- Seals the back of a spindle-mounted instrument against a machine wall and damps vibration.
- Fitted on a flat back: 33 mm wide, one round end of R16.5 about the spindle axis, the other end flat, 30.5 mm from the axis, with corners cut 3.6 mm.
- The fitter presses the instrument home until 1.5 mm is left for this part. The push back should be about 50 N, since a thrust bearing carries it.
- Must clear, measured from the spindle axis toward the flat end: a pin at 22 mm, 6.9 mm across at its root; two 2 mm square pegs at 18 mm, 8 mm to either side.
- The spindle's recess is 27.5 mm across; its middle 27 mm stays open.
- Oil, coolant, 70 °C. 50,000 a year.

It has to follow a machine wall with little force, so I use closed-cell polyethylene foam rather than solid rubber. At 2 mm free thickness it is pressed by a quarter. About 800 mm² of foam at some 0.06 MPa gives the 50 N asked for; the grade's stiffness should be tested.

The outline follows the instrument's back, to use all the area there is. The centre hole is 27 mm, close to the recess's edge. The pin's hole is 7 mm and clears its root radius. The pegs are square, 2.83 mm over the corners, so a plain round 3 mm hole takes them.

All edges are straight cuts through one thickness, which suits a steel-rule die. The narrowest web, between the centre hole and the sides, is 3 mm, wide enough for the rules and for handling.

The part in CadQuery (millimetres):

```python
"""Gasket."""

import cadquery as cq

half_width, nose, corner = 16.5, 30.5, 3.6
torque_pin_y = -22
peg_gap = 16
peg_y = -18
gasket_t = 2
gasket_hole, gasket_pin_hole, gasket_peg_hole = 27, 7, 3
pegs = [(-peg_gap / 2, peg_y), (peg_gap / 2, peg_y)]


def outline():
    """The housing's plan: one round end and two cut corners."""
    r, front, cut = half_width, -nose, corner
    return (
        cq.Workplane("XY")
        .moveTo(-r, 0)
        .lineTo(-r, front + cut)
        .lineTo(cut - r, front)
        .lineTo(r - cut, front)
        .lineTo(r, front + cut)
        .lineTo(r, 0)
        .threePointArc((0, r), (-r, 0))
        .close()
    )


thickness = gasket_t

gasket = outline().extrude(thickness)
holes = (
    cq.Workplane("XY")
    .circle(gasket_hole / 2)
    .extrude(thickness)
    .union(cq.Workplane("XY").center(0, torque_pin_y).circle(gasket_pin_hole / 2).extrude(thickness))
    .union(cq.Workplane("XY").pushPoints(pegs).circle(gasket_peg_hole / 2).extrude(thickness))
)

result = gasket.cut(holes)
```
